A rubber track with steel cores has to be driven by this wheel. The track has a 60 mm pitch, and twelve links make one turn, so its cord runs at a radius of 114.6. Its inner surface lies on the wheel at a radius of 106. The drive pockets are 18 wide across the track; along it they measure 37.7 at that surface and narrow to 24 at a radius of 119, with their floor at 121.

The wheel is centred on a hub with a 49.96 pilot and a 92 mm flange, which has six M8 threads on a 72 mm circle, in line with teeth. Peak torque is 108 N m. A kerb blow can press the wheel on its hub with an estimated 11.2 kN. Grit gets into every pocket. Make 120 a year.

Grit decides the material. One tooth taking the whole peak feels 108 / 0.1146 = 942 N. Even at its tip, 13 above the root, that bends the 29 × 12.7 root by only 7 MPa. Strength is plentiful and wear is not, so I use 450 HB wear plate.

The plate is 12.7 thick, which leaves 2.6 on each side in an 18 mm pocket for the track to wander. Teeth and windows are laser cut. The pilot bore and the bolt holes are then machined in one set-up, with the blank centred on its rim, so the wheel runs true.

The body's radius is 106, so the track rests on the rim and the teeth only push it along. The twelve teeth taper from 29 to 14 and end at 119, which is 2 short of the pocket floor; the play lets them roll in and out. The root corners have 4 mm radii.

Six 9 mm holes take the M8 screws, about 500 N each. The kerb blow presses the 50 mm bore with 18 MPa. Six 42 mm windows save weight and leave spokes 31 wide.

The model, in build123d:

```python
"""Sprocket."""

from math import acos, cos, radians, sin, sqrt, tan
from build123d import *

CUT = Mode.SUBTRACT
SPROCKET_T = 12.7
TEETH = 12
TRACK_IN_R = 106
HUB_D = 50
SPROCKET_BOLTS = [(36 * cos(a), 36 * sin(a)) for a in map(radians, range(30, 360, 60))]
TOOTH_TIP_R, TOOTH_ROOT_W, TOOTH_TIP_W, SPROCKET_HOLE_D, SPROCKET_HOLE_R = 119, 29, 14, 42, 73


def rounded_path(points, radii, closed=False):
    """Lines through the points, with an arc of the given radius at each corner."""
    points, ends, edges = [Vector(p) for p in points], [], []
    for k, (p, r) in enumerate(zip(points, radii)):
        if not r or not closed and k in (0, len(points) - 1):
            ends.append((p, None, p))
            continue
        a, b = (points[k - 1] - p).normalized(), (points[(k + 1) % len(points)] - p).normalized()
        half = acos(a.dot(b)) / 2
        ends.append((p + a * (r / tan(half)), p + (a + b).normalized() * (r / sin(half) - r), p + b * (r / tan(half))))
    for k, (start, middle, end) in enumerate(ends):
        if middle is not None:
            edges.append(Edge.make_three_point_arc(start, middle, end))
        following = ends[(k + 1) % len(ends)][0]
        if (closed or k < len(ends) - 1) and (following - end).length > 1e-6:
            edges.append(Edge.make_line(end, following))
    return edges


def outline(corners):
    """A face through corners (x, y) or (x, y, radius)."""
    face = Face(Wire(rounded_path([c[:2] for c in corners], [c[2] if len(c) > 2 else 0 for c in corners], closed=True)))
    return face if face.normal_at().Z > 0 else -face


def sprocket_blank(bore):
    """The sprocket's flat shape with teeth, windows and finished bore, still without its bolt holes."""
    root, tip = TOOTH_ROOT_W / 2, TOOTH_TIP_W / 2
    foot = sqrt(TRACK_IN_R ** 2 - root ** 2)
    with BuildSketch() as sketch:
        Circle(TRACK_IN_R)
        with PolarLocations(0, TEETH):
            add(outline([(foot - 5, -root), (foot, -root), (TOOTH_TIP_R, -tip, 4), (TOOTH_TIP_R, tip, 4), (foot, root), (foot - 5, root)]))
        fillet([v for v in sketch.vertices() if abs(Vector(v).length - TRACK_IN_R) < 0.01 and abs(v.Y) > 0.01], 4)
        with PolarLocations(SPROCKET_HOLE_R, 6):
            Circle(SPROCKET_HOLE_D / 2, mode=CUT)
        Circle(bore / 2, mode=CUT)
    return sketch.sketch


with BuildPart() as piece:
    extrude(sprocket_blank(HUB_D), SPROCKET_T)
    with Locations(*((x, y, SPROCKET_T) for x, y in SPROCKET_BOLTS)):
        Hole(4.5)

result = piece.part
```
